- Design the gear that turns a robot's tool flange, driven at 1:1 by a crossing shaft.
- Datum: the point where both axes meet at 90°; distances run along the flange axis, away from the tool.
- Mate: straight bevel gear, 22 teeth, module 3, pressure angle 22.5°, face 19 mm, of which its flat front leaves 17 on the pitch cone.
- The flange shaft enters from the front. It is 28 mm thick up to 20.5 and has a 24.99 mm land up to 24, then an involute spline of 28 teeth, module 0.8, pressure angle 20°, tip diameter 24, from 35 to 50.5.
- Taper roller bearing, bore 30, at 39 to 51, with a 0.5 mm shim before it. The gear carries this bearing's inner ring.
- The gear enters its housing sideways through a 72 mm bore. The wall behind it is at 36.5, with an opening for the bearing.
- Torque: 125 Nm rated, 210 peak.
- Gear oil.
- Yearly need: 1,500.

Gear, bearing seat and spline share one short length, so they are one piece of 16MnCr5, turned from bar. The 22 teeth are milled; their tips reach 69.7 mm diameter and pass the 72 mm bore. The toothed head ends at 34, which leaves 2.5 to the wall.

Behind it a 35 mm shoulder holds the shim, and a sleeve ground to 30.012 takes the bearing. A 25 mm bore in front centres the gear on the shaft's land.

The sleeve is only about 2.9 mm thick over the spline. Hardened from both sides it would be brittle and warp, so only the bevel teeth are case-hardened. The soft spline is enough: 125 Nm at 11.2 mm radius is 11.2 kN, on about 630 mm² of flank, or 18 MPa. The peak of 210 Nm makes it 30 MPa, which soft steel also bears.

The broached spline has 0.03 of play on each flank, so that it slides on; retaining compound fills this. The sleeve stops at 50.7, short of the bearing's end, so an end washer presses on the bearing and not on the gear.

The part in CadQuery (millimetres):

```python
"""Mitre gear."""

import math
import cadquery as cq

LEAD_IN = 0.5


def polar(r, angle):
    return r * math.cos(angle), r * math.sin(angle)


BACKLASH, SPLINE_PLAY = 0.02, 0.03  # off each tooth; on each flank of a spline

SHIM = 0.5
MITRE_FRONT = 21
REAR_FLANGE_BEARING = 39
SLEEVE_END = REAR_FLANGE_BEARING + 12
TILT_ROOM_BACK, CORE_GAP = 36.5, 2.5  # what moves keeps this gap from a cored wall
MITRE_GEAR_BACK = TILT_ROOM_BACK - CORE_GAP

# Involute spline of 20 degrees
SPLINE_MODULE, SPLINE_TEETH = 0.8, 28
SPLINE_START = 35
SPLINE_TIP = SPLINE_MODULE * (SPLINE_TEETH + 2)

# Straight bevel teeth, square to their mate's, with a gap toward +x
MODULE, TEETH, MATE, WIDTH = 3, 22, 22, 19
PRESSURE_ANGLE = math.radians(22.5)
LENGTH = MODULE * math.hypot(TEETH, MATE) / 2


def cone(rise):
    """The half angle of the cone that stands so many modules over the pitch cone."""
    return math.atan2(TEETH, MATE) + math.atan(rise * MODULE / LENGTH)


PITCH, TIP, ROOT = cone(0), cone(0.9), cone(-1.05)


def spline_corners():
    """The broached side of an involute spline, which slides on its shaft."""
    angle = math.radians(20)
    flank = []
    for k in (-2, -1.4, -0.7, 0.15):
        r = SPLINE_TIP / 2 + k * SPLINE_MODULE
        a = math.acos(min(SPLINE_MODULE * SPLINE_TEETH / 2 * math.cos(angle) / r, 1))
        half_gap = (math.pi / 2 + BACKLASH / SPLINE_MODULE) / SPLINE_TEETH + math.tan(a) - a - math.tan(angle) + angle
        flank.append((r, math.pi / SPLINE_TEETH - half_gap + SPLINE_PLAY / r))
    points = []
    for k in range(SPLINE_TEETH):
        middle = 2 * math.pi * (k + 0.5) / SPLINE_TEETH
        points += [polar(r, middle - a) for r, a in flank]
        points += [polar(r, middle + a) for r, a in reversed(flank)]
    return points


def half_gap(c):
    """Half the angle of a gap between bevel teeth, on a cone."""
    base = math.asin(math.sin(PITCH) * math.cos(PRESSURE_ANGLE))

    def involute(c):
        if c <= base:
            return 0
        return math.acos(math.cos(c) / math.cos(base)) / math.sin(base) - math.acos(math.tan(base) / math.tan(c))

    return (math.pi / 2 + BACKLASH / MODULE) / TEETH + involute(c) - involute(PITCH)


def gap_section(distance):
    """The outline of a gap, square to its root."""
    deep, along = TIP - ROOT, cq.Vector(math.sin(ROOT), 0, math.cos(ROOT))
    cones = [ROOT + deep * k / 7.8 for k in range(9)]

    def point(c, side):
        ray = cq.Vector(*polar(math.sin(c), side * half_gap(c)), math.cos(c))
        return ray * (distance / ray.dot(along))

    left = [point(c, -1) for c in cones]
    over = point(TIP + deep, 0)
    right = [point(c, 1) for c in reversed(cones)]
    return cq.Wire.assembleEdges([
        cq.Edge.makeSpline(left),
        cq.Edge.makeLine(left[-1], over),
        cq.Edge.makeLine(over, right[0]),
        cq.Edge.makeSpline(right),
        cq.Edge.makeLine(right[-1], left[0]),
    ])


# Blank with its sleeve and stepped bore
sleeve_end = SLEEVE_END - 0.3
shoulder = REAR_FLANGE_BEARING - SHIM
blank = (
    cq.Workplane("XZ")
    .polyline([
        (round(MITRE_FRONT * math.tan(TIP), 2), MITRE_FRONT),
        (round(LENGTH * math.sin(TIP), 2), round(LENGTH * math.cos(TIP), 2)),
        (31.9, MITRE_GEAR_BACK),
        (35 / 2, MITRE_GEAR_BACK),
        (35 / 2, shoulder - LEAD_IN),
        (35 / 2 - LEAD_IN, shoulder),
        (30.012 / 2, shoulder),
        (30.012 / 2, sleeve_end - LEAD_IN),
        (30.012 / 2 - LEAD_IN, sleeve_end),
        (21.1 / 2 + LEAD_IN, sleeve_end),
        (21.1 / 2, sleeve_end - LEAD_IN),
        (21.1 / 2, SPLINE_START + LEAD_IN),
        (21.1 / 2 + LEAD_IN, SPLINE_START),
        (25 / 2, SPLINE_START),
        (25 / 2, MITRE_FRONT + LEAD_IN),
        (25 / 2 + LEAD_IN, MITRE_FRONT),
    ])
    .close()
    .revolve(360, (0, 0), (0, 1))
)

# Spline
broach = cq.Workplane("XY").polyline(spline_corners()).close().extrude(2 * SLEEVE_END)

# Bevel teeth
gap = cq.Solid.makeLoft([gap_section(LENGTH - WIDTH - 1.6), gap_section(LENGTH + 1)], True)
gaps = cq.Compound.makeCompound(
    [gap.rotate(cq.Vector(0, 0, 0), cq.Vector(0, 0, 1), k * 360 / TEETH) for k in range(TEETH)]
)

result = blank.cut(broach).cut(gaps)
```
